Each leg of a band saw's stand needs a plate in its foot, to spread the load on the floor and to take an M10 floor anchor. By estimate the free-standing saw tips forward on a slope of 8 degrees.

The leg is an angle, open toward the stand's middle. Measured from its two inner faces, each wall is 73 mm long, and the inside corner has a radius of 10 mm. The plate lies level with the leg's lower edge. A socket for the anchor's nut, about 24 mm across, must pass between the walls.

A leg presses down with up to 640 N. A feed force of 100 N at the table, 1,003 mm up, can lift an anchor with 100 x 1,003 / 349 / 2 = 144 N, the saw's weight left out. Floors may be rough and dusty. Quantity: 6,000 a year.

Without a plate the leg would stand on its cut edge and have nothing to anchor by. This one is laser-cut from 3 mm S235, welded into the leg and powder-coated with it.

Two sides are 73 mm long and follow the leg's walls, with the 10 mm radius between them, so the plate can be welded along both. The third side runs diagonally. A full square would only add a corner with no wall to hold it. The area is about 2,760 mm², so 640 N presses on the floor with 0.23 MPa.

The 11 mm hole clears an M10 anchor. It stands 24 mm from both walls, which leaves 12 mm beside a 24 mm socket. Toward the diagonal edge 14 mm of steel remains, so a 20 mm washer lies fully on the plate.

CAD program (build123d, mm):

```python
"""Foot plate."""

from functools import cache
from math import radians, sin, tan
from build123d import *

CUT = Mode.SUBTRACT
CLEAR = {4: 4.5, 5: 5.5, 6: 6.6, 8: 9, 10: 11, 12: 13}  # clearance holes
STAND_T = 2
LEG_W = 75
LEG_R = 10


def across(axis, a, b):
    """Sketch plane of a feature from a to b along an axis: x takes (y, z), y takes (x, z), z takes (x, y)."""
    if isinstance(axis, Plane):
        return axis.offset(a)
    return {"x": Plane.YZ.offset(a), "y": Plane.XZ.offset(-b), "z": Plane.XY.offset(a)}[axis]


def outline(plane, corners):
    """A closed sketch through corners (u, v) or (u, v, radius)."""
    points, ends = [Vector(c[0], c[1]) for c in corners], []
    with BuildSketch(plane, mode=Mode.PRIVATE) as sketch:
        with BuildLine():
            for k, (corner, p) in enumerate(zip(corners, points)):
                r = corner[2] if len(corner) > 2 else 0
                back, on = (points[k - 1] - p).normalized(), (points[(k + 1) % len(points)] - p).normalized()
                half = radians(back.get_angle(on)) / 2
                ends.append((p + back * (r / tan(half)), p + on * (r / tan(half))))
                if r:
                    ThreePointArc(ends[k][0], p + (back + on).normalized() * (r / sin(half) - r), ends[k][1])
            for k in range(len(ends)):
                if (ends[k - 1][1] - ends[k][0]).length > 1e-6:
                    Line(ends[k - 1][1], ends[k][0])
        make_face()
    return sketch.sketch


def prism(axis, corners, a, b, mode=Mode.ADD):
    plane = across(axis, a, b)
    extrude(outline(plane, corners), b - a, dir=plane.z_dir, mode=mode)


def circles(axis, places, d, a=0, b=0):
    with BuildSketch(across(axis, a, b)) as sketch:
        with Locations(*places):
            Circle(d / 2)
    return sketch.sketch


def rounds(axis, places, d, a, b, mode=Mode.ADD):
    extrude(circles(axis, places, d, a, b), b - a, mode=mode)


def drill(axis, places, d, a, b):
    rounds(axis, places, d, a, b, CUT)


@cache
def make_foot_plate():
    side = LEG_W - STAND_T
    with BuildPart() as p:
        prism("z", [(0, 0, LEG_R), (side, 0), (side, 3), (3, side), (0, side)], 0, 3)
        drill("z", [(24, 24)], CLEAR[10], 0, 3)  # for a floor anchor: standing free, the saw tips forward at 8 degrees
    return p.part


result = make_foot_plate()
```
